Wanted: the gear on the motor shaft of a servo, 20,000 a year. It drives a hardened steel wheel of 88 teeth, module 0.3, 20° pressure angle, profile shift −0.3, on a centre distance of 15.3 mm. The wheel is 1.2 mm thick.

The shaft is 2 mm across, and 2.01 over its last 2.5 mm. Within that length is a straight knurl, 1.6 long and 2.05 over the crests. The wheel's lower face lies 2.3 mm below the shaft's end, and the top of the motor's boss, 6.4 across, 2.6 mm below it. A plastic hood surrounds the place, 6.5 mm inside, with its roof 0.5 mm above the shaft's end.

Torque reaches 30 mN·m for 2 s at a time, and speed 20,500 rpm. The gear is greased once, at assembly.

The centre distance settles the teeth: 2 × 15.3 / 0.3 less 88 leaves 14. So few would be undercut at the root, so the profile is shifted by +0.3, which matches the wheel's −0.3 and keeps the centres.

At 30 mN·m the tooth force is 0.030 / 0.0021 = 14 N. Over 1.2 × 0.3 mm that is 40 MPa, or some 120 MPa at the root with a form factor of 3. Brass carries that, turns and hobs quickly from rod, and lets the shaft's steel knurl bite. The bore is 2 mm, so the crests cut in by 0.025 mm a side, the 2.01 mm seat between them holds the gear true, and a lead-in at one end starts the press straight.

It is 2.5 mm long, to cover the whole knurl; the wheel uses only 1.2 of it. It is pressed on flush with the shaft's end, which leaves 0.1 mm to the motor's boss. The tips measure 5 mm, which leaves 0.7 mm to the hood.

The model, in FreeCAD:

```python
"""Motor pinion. Z = 0 is the end toward the motor, with the lead-in; the shaft's end comes at Z = 2.5."""

import FreeCAD as App
import Part
from FreeCAD import Vector
from math import acos, cos, pi, radians, sin, tan


class Gear:
    """Involute spur teeth; the profile shift is in modules."""

    def __init__(self, module, teeth, shift=0):
        self.module = module
        self.teeth = teeth
        self.shift = shift

    @property
    def pitch_d(self):
        return self.module * self.teeth

    @property
    def tip_d(self):
        return self.pitch_d + 2 * self.module * (1 + self.shift)

    @property
    def root_d(self):
        return self.pitch_d - 2 * self.module * (1.25 - self.shift)


LEAD_IN = 0.3
MOTOR_PINION = Gear(0.3, 14, 0.3)
PRESSURE_ANGLE, BACKLASH = 20, 0.025  # backlash comes off each tooth
MOTOR_PINION_L = 2.5
MOTOR_SHAFT_D = 2


def polar(r, angle):
    return Vector(r * cos(angle), r * sin(angle), 0)


def bore(d, z0, z1, lead=LEAD_IN):
    """What a round hole takes away, from its mouth at z0, with a lead-in, up to z1."""
    mouth = Part.makeCone(d / 2 + lead, d / 2, lead, Vector(0, 0, z0))
    hole = Part.makeCylinder(d / 2, z1 - z0 - lead, Vector(0, 0, z0 + lead))
    return mouth.fuse(hole)


def teeth(gear):
    """The gear's outline, with a tooth on +X and rounded roots."""
    angle, step = radians(PRESSURE_ANGLE), 2 * pi / gear.teeth
    base, root, tip = gear.pitch_d / 2 * cos(angle), gear.root_d / 2, gear.tip_d / 2
    foot = max(base, root + 0.3 * gear.module)
    thickness = gear.module * (pi / 2 + 2 * gear.shift * tan(angle)) - BACKLASH

    def half(r):
        roll = acos(min(base / r, 1))
        return thickness / gear.pitch_d + tan(angle) - angle - tan(roll) + roll

    flank = [(r, half(r)) for r in (foot, (foot + tip) / 2, tip)]
    arcs = [[(r, -a) for r, a in flank], [(tip, side * half(tip)) for side in (-1, 0, 1)], flank[::-1],
            [(foot, half(foot)), (root, step / 2), (foot, step - half(foot))]]
    edges = [Part.Arc(*[polar(r, k * step + a) for r, a in arc]).toShape() for k in range(gear.teeth) for arc in arcs]
    return Part.Face(Part.Wire(edges))


gear = MOTOR_PINION
length = MOTOR_PINION_L
bore_d = MOTOR_SHAFT_D

part = teeth(gear).extrude(Vector(0, 0, length))
part = part.cut(bore(bore_d, 0, length))

result = part
Part.show(result)
```
